A hand hole in the side of a robot's gear box gives access to wiring and a pinion screw. It needs a closure.

- The hole is 80 × 100 mm with 20 mm corners, in a flat upright steel wall.
- The wall has four M5 threads, 86 × 106 mm apart, centred on the hole. Button-head screws 8 mm long are used.
- It keeps fingers and coarse dust out. No liquid, no pressure.
- It comes off for service with one key.
- Number needed: 60 a year.

Nothing loads this part, so a flat piece of 2 mm S235 sheet is stiff enough, and laser cutting finishes it in one step apart from paint.

At 100 × 120 mm it overlaps the hole by 10 mm on every side. That is enough for coarse dust without a gasket. The four 5.5 mm holes repeat the wall's pattern and lie 7 mm from the edges. An M5 × 8 screw still has 6 mm left for the wall's thread. Corners are rounded to 5 mm, so that they do not catch a sleeve.

CAD program (FreeCAD, mm):

```python
"""Box cover. Over the hand hole to the wiring, the earth screw and the pinion's screw."""

import FreeCAD as App
import Part
from FreeCAD import Vector

CLEAR = {3: 3.4, 4: 4.5, 5: 5.5, 6: 6.6, 8: 9, 10: 11, 12: 13.5, 16: 17.5}
BOX_COVER = (100, 120, 2)
BOX_COVER_HOLES = (86, 106)


def grid_of(length, width, x=0, y=0):
    return [(x + i * length / 2, y + j * width / 2) for i in (-1, 1) for j in (-1, 1)]


def holes(part, diameter, points, face, depth):
    """Holes down into a face at a height."""
    drills = [Part.makeCylinder(diameter / 2, depth, Vector(x, y, face - depth)) for x, y in points]
    return part.cut(drills)


length, width, thickness = BOX_COVER
cover = Part.makeBox(length, width, thickness, Vector(-length / 2, -width / 2, 0))
corners = [e for e in cover.Edges if abs(e.CenterOfMass.z - thickness / 2) < 1e-6 and e.BoundBox.ZLength > thickness / 2]
cover = cover.makeFillet(5, corners)
cover = holes(cover, CLEAR[5], grid_of(*BOX_COVER_HOLES), thickness, thickness)

result = cover
Part.show(result)
```
